A steel service lid, 6 mm thick, closes an opening in an 8 mm aluminium plate on top of a robot's base. Design the support that carries the lid from below, flush with the plate. Seen from the plate's centre, the opening is a sector between radii of 78 and 177 mm; its flanks run parallel to the two 45 degree lines, 41 mm inside them, and its corners have 3 mm radii. A foam seal 4 mm wide must run all round and be pressed to 2 mm. Three disc magnets, 10 mm across and 5 mm thick, hold the lid. A hand may lean on it with 200 N, spilt liquid may lie on it, and fuses must stay within reach. Yearly need: 1,000.

I make a closed frame that follows the opening, 7 mm outside its edge and 7 mm inside. The outer half laps under the plate for welding, and the inner half gives the 4 mm seal its seat. The weld runs all round the outer edge without a break: liquid that enters the gap round the lid stands outside the seal, and would creep through the lap between single stitches. So long a seam pulls a thin frame out of flat more than stitches do, so the frame is clamped to the plate and welded in short runs, on opposite sides in turn, until they join up. Aluminium 6061 matches the plate, and one laser cut makes the part.

The frame is 3 mm thick. A 5 mm magnet that ends flush with its underside then stands 2 mm above it, exactly where the lid's underside belongs. So the magnets also set how far the seal is pressed.

They lie 14 mm inside the opening's edge, clear of the seal, in three ears 30 mm long: one at the narrow end and one near each outer corner. If the hand leans right over one ear, the lever reaches to the weld on the frame's outer edge, 14 + 7 = 21 mm, and the bending stress is 200 × 21/(30 × 3²/6) = 93 MPa. Beside a weld 6061 yields at about 105 MPa, so the ledge holds, but with little to spare. The holes measure 10.4 mm, with room for coating and glue.

The part in FreeCAD (millimetres):

```python
"""Hatch ledge."""

import math
import FreeCAD as App
import Part
from FreeCAD import Vector

FOOT_R = 198
HATCH_R = (78, 177)
HATCH_MARGIN = 41  # from the 45 degree lines
MAGNET = (10, 5)
MAGNET_PLAY = 0.4  # room for the powder coat and the glue
MAGNETS = ((-69, -147), (0, -92), (69, -147))
LEDGE_W = 7  # each way from the opening's edge; the outer edge is welded all round, to keep liquid out
LEDGE_T = 3


def hatch_outline(grown):
    apex = (HATCH_MARGIN - grown) * math.sqrt(2)
    shape = Part.makeCylinder(HATCH_R[1] + grown, LEDGE_T)
    shape = shape.cut(Part.makeCylinder(HATCH_R[0] - grown, LEDGE_T))
    corners = [(0, -apex), (-FOOT_R, -apex - FOOT_R), (FOOT_R, -apex - FOOT_R), (0, -apex)]
    wedge = Part.Face(Part.makePolygon([Vector(x, y, 0) for x, y in corners]))
    shape = shape.common(wedge.extrude(Vector(0, 0, LEDGE_T))).Solids[0]
    upright = [e for e in shape.Edges if e.BoundBox.ZLength > LEDGE_T / 2]
    return shape.makeFillet(max(3 + grown, 2), upright)


def slot(length, width, x, y):
    r = width / 2
    s = length / 2 - r
    wire = Part.Wire([
        Part.LineSegment(Vector(x - s, y - r, 0), Vector(x + s, y - r, 0)).toShape(),
        Part.Arc(Vector(x + s, y - r, 0), Vector(x + s + r, y, 0), Vector(x + s, y + r, 0)).toShape(),
        Part.LineSegment(Vector(x + s, y + r, 0), Vector(x - s, y + r, 0)).toShape(),
        Part.Arc(Vector(x - s, y + r, 0), Vector(x - s - r, y, 0), Vector(x - s, y - r, 0)).toShape(),
    ])
    return Part.Face(wire).extrude(Vector(0, 0, LEDGE_T))


ledge = hatch_outline(LEDGE_W).cut(hatch_outline(-LEDGE_W))
ledge = ledge.multiFuse([slot(3 * MAGNET[0], MAGNET[0] + 8, x, y) for x, y in MAGNETS]).removeSplitter()
for x, y in MAGNETS:
    ledge = ledge.cut(Part.makeCylinder((MAGNET[0] + MAGNET_PLAY) / 2, LEDGE_T, Vector(x, y, 0)))

result = ledge
Part.show(result)
```
